Design the plates that close the two ends of the trainer's base cylinder, 300 a year. Each carries a wheel and lets cooling air through.

Measure from the cylinder's axis. The bore is 129.35 mm. Inside it, behind the plate, is a ring of 108 mm bore with four M5 threads on a 118.5 mm pitch circle, at 45 degrees to the vertical. A wheel axle with a 14 mm spigot and a 28 mm collar stands in the centre; the wheel's load is 600 N, 38 mm outboard.

The left end also carries two 40 mm fans outside (holes 32 mm apart, 37 mm opening), whose leads pass inward, and the electronics tray inside, on two M4 screws 22 mm above the axis and 30 mm to either side. The right end lets the air out and holds a heat sink on two M4 screws, 22 mm below the axis and 30 mm to either side.

The two ends ask for nearly the same holes: the tray's screws lie as far above the axis as the heat sink's lie below it. So one plate serves both, turned by half a turn, and the shop cuts one pattern.

It is a 129 mm disc of 4.76 mm S235, laser-cut, drilled, tapped and zinc-plated. Two 37 mm vents lie 37 mm above and below the centre. There a 40 mm fan clears the axle's collar by 3 mm, and its corners stay inside the bore. The fans' M3 screws go straight into the plate, with eight turns of thread, so no nuts lie loose among the electronics. Two 9 mm holes beside one vent take the fan leads in grommets.

The axle's spigot sits in a 14.2 mm hole and is welded before the plate is zinc-plated, since zinc fumes and spoils the weld. The wheel's 23 Nm tells most beside the collar, where the plate is 39 mm wide between the fans' inner screw holes. Half of it twists each side there, with about 42 MPa of shear. That equals about 73 MPa of tension, a third of the steel's 235 MPa.

CAD program (CadQuery, mm):

```python
"""End plate. Its inner face is z = 0 and z points outward; x points up at the right end and down at the left."""

import math
import cadquery as cq

SIDES = (-1, 1)
PLATE_T = 4.76
CLEAR = {3: 3.4, 4: 4.5, 5: 5.5, 6: 6.6, 8: 9}
RING_D = 129
RING_PCD = 118.5
AXLE_SPIGOT = 14
END_VENT_R = 37
END_VENT_D = 37
FAN_PITCH = 32
FAN_LEAD_Y = 29
FAN_LEAD_HOLE_D = 9
FAN_HOLES = [(i * FAN_PITCH / 2, j * FAN_PITCH / 2) for i in SIDES for j in SIDES]
TRAY_RISE = 6
TRAY_SCREW = (30, 16)
CARRIER_HOLES = [(-TRAY_SCREW[1] - TRAY_RISE, s * TRAY_SCREW[0]) for s in SIDES]  # in the end plates


def polar(r, angle, centre=(0, 0)):
    return centre[0] + r * math.cos(math.radians(angle)), centre[1] + r * math.sin(math.radians(angle))


def circle_of(r, count, start=0):
    return [polar(r, start + 360 * k / count) for k in range(count)]


result = (
    cq.Workplane("XY")
    .circle(RING_D / 2)
    .circle(AXLE_SPIGOT / 2 + 0.1)
    .pushPoints(circle_of(END_VENT_R, 2))
    .circle(END_VENT_D / 2)
    .pushPoints([(s * END_VENT_R + u, v) for s in SIDES for u, v in FAN_HOLES])
    .circle(3 / 2)
    .pushPoints(circle_of(RING_PCD / 2, 4, 45))
    .circle(CLEAR[5] / 2)
    .pushPoints(CARRIER_HOLES)
    .circle(CLEAR[4] / 2)  # for the heat sink on the right and the tray on the left
    .pushPoints([(-END_VENT_R, s * FAN_LEAD_Y) for s in SIDES])
    .circle(FAN_LEAD_HOLE_D / 2)
    .extrude(PLATE_T)
)
```
